In a hand crimper, a toothed rack slides in this housing while a pawl inside it holds the teeth. Datum: x from the mouth where the rack enters, y across the rack from its back toward its teeth, z from mid-thickness; positions x/y in mm.

The rack is 2.5 thick and fills y 1.05–8.2; the edges of its back are rounded by tumbling, and so clear the bends beside the floor. It slides 14 and reaches x 50.7 when closed. Pins: 3 at 40.4/22.7, on which the housing swings between spacers 5.6 apart; the pawl's spindle at 36.4/12.4, 3.86 in front and 2.86 behind; a spring pin at 48.6/12.4, 2.1 and 1.7.

The pawl is 2 thick. It must stop after 54° either way, on something 82° from the x axis, between 4.85 and 6.2 from the spindle.

The strut carries 700 N; the rack may pry with 130 N toward +y near the mouth. Dusty, oiled. 50,000 a year.

Rack, pawl and pins need two walls and a floor, so the housing is a U folded from 1 mm S355 in a progressive die. It is 5.4 mm over the walls and swings between the spacers with 0.1 mm a side.

The rack slides on the floor. Against prying, the rear wall is folded over it as a lip along the first 17 mm, with 0.2 mm above the rack. The lip is closed last, over a mandrel, and a notch at its end lets it fold apart from the wall. It is the part's weakest place and needs a proof load at 130 N.

Beyond the lip the walls rise as flags that carry the three pins. The holes have 0.1 to 0.14 mm of play, as they are punched and then hardened. The pawl's stop is a tab lanced from the rear wall and bent 2.5 mm into the gap, which saves a pin.

Case-hardening, 0.15 mm deep, resists the rack's rubbing and leaves the core tough.

The model, in CadQuery:

```python
"""Ratchet housing."""

import math

import cadquery as cq

PLAY = 0.1  # between the lip's tip and the front wall
CASE_T, CASE_BEND, CASE_GAP, CASE_LENGTH, SLEEVE_TOP = 1, 0.8, 3.4, 51.6, 9.4
CASE_HALF, CASE_FOLD = CASE_GAP / 2 + CASE_T, CASE_BEND + CASE_T
LIP, LIP_FOLD = 17, SLEEVE_TOP - CASE_FOLD
EAR, KNOB, ANCHOR = (40.4, 22.7), (36.4, 12.4), (48.6, 12.4)
TAB_ANGLE = 82
TAB_R = 4.85
TAB_W = 3
TAB_L = 3
ANCHOR_FRONT = 2.2
ANCHOR_REAR = 1.8
JOURNAL_FRONT = 4
JOURNAL_REAR = 3
EAR_HOLE = 3.1
FLAG = [(28.3, SLEEVE_TOP, 1.5), (27, 16.5, 6), (37.8, 27, 4), (43.6, 25.4, 3), (CASE_LENGTH, 16, 2)]


def outline(workplane, corners):
    """A closed wire through corners (x, y, radius); the first corner is sharp."""
    points = [cq.Vector(x, y, 0) for x, y, _ in corners]
    last = points[0]
    wire = workplane.moveTo(last.x, last.y)
    for i in range(1, len(corners)):
        corner, radius = points[i], corners[i][2]
        start = end = corner
        if radius:
            back = (points[i - 1] - corner).normalized()
            ahead = (points[(i + 1) % len(points)] - corner).normalized()
            half_angle = back.getAngle(ahead) / 2
            setback = radius / math.tan(half_angle)
            start, end = corner + back * setback, corner + ahead * setback
            middle = corner + (back + ahead).normalized() * (radius / math.sin(half_angle) - radius)
        if (start - last).Length > 1e-6:  # a fillet may take up the whole edge
            wire = wire.lineTo(start.x, start.y)
        if radius:
            wire = wire.threePointArc((middle.x, middle.y), (end.x, end.y))
        last = end
    return wire.close()


def channel(half, back, mouth, t, r):
    """Section (y, z) of a folded U."""
    inside = back - t * (1 if back > mouth else -1)
    return [(mouth, half, 0), (back, half, r + t), (back, -half, r + t), (mouth, -half, 0),
            (mouth, t - half, 0), (inside, t - half, r), (inside, half - t, r), (mouth, half - t, 0)]


HOUSING_HOLES = [(EAR, EAR_HOLE, EAR_HOLE), (KNOB, JOURNAL_FRONT, JOURNAL_REAR), (ANCHOR, ANCHOR_FRONT, ANCHOR_REAR)]  # front, rear
HOUSING_FRONT = [(0, SLEEVE_TOP, 0.5), *FLAG]
LIP_RELIEF = [(LIP, LIP_FOLD - 0.5, 0.5), (LIP + 1.3, LIP_FOLD - 0.5, 0.5), (LIP + 4, SLEEVE_TOP, 1.5)]
HOUSING_REAR = [(0, LIP_FOLD, 0), (LIP, LIP_FOLD, 0), *LIP_RELIEF, *FLAG]

inside, tip = SLEEVE_TOP - CASE_T, CASE_GAP / 2 - PLAY
housing = outline(
    cq.Workplane("YZ"), channel(CASE_HALF, 0, CASE_FOLD + 1, CASE_T, CASE_BEND)
).extrude(CASE_LENGTH)
for z, edge in ((CASE_GAP / 2, HOUSING_FRONT), (-CASE_HALF, HOUSING_REAR)):
    plate = outline(
        cq.Workplane("XY", origin=(0, 0, z)),
        [(CASE_LENGTH, CASE_FOLD, 0), (0, CASE_FOLD, 0), *edge],
    ).extrude(CASE_T)
    housing = housing.union(plate)

# the lip that closes the sleeve over the rack
lip = outline(
    cq.Workplane("YZ"),
    [(5, -CASE_HALF, 0), (SLEEVE_TOP, -CASE_HALF, CASE_FOLD), (SLEEVE_TOP, tip, 0), (inside, tip, 0),
     (inside, -CASE_GAP / 2, CASE_BEND), (5, -CASE_GAP / 2, 0)],
).extrude(LIP)
housing = housing.union(lip)

# the pawl's stop: a tab lanced from the rear wall
tab = (
    cq.Workplane("XY", origin=(*KNOB, -CASE_HALF))
    .transformed(rotate=(0, 0, TAB_ANGLE))
    .center(TAB_R, 0)
)
housing = housing.cut(tab.box(TAB_W, TAB_L, CASE_T, centered=False))
housing = housing.union(tab.box(TAB_W, CASE_T, TAB_L + CASE_T / 2, centered=(False, True, False)))

for at, front, rear in HOUSING_HOLES:
    for d, z in ((front, CASE_HALF), (rear, -CASE_HALF)):
        housing = housing.cut(
            cq.Workplane("XY", origin=(*at, z)).circle(d / 2).extrude(1.5 * CASE_T, both=True)
        )

result = housing
```
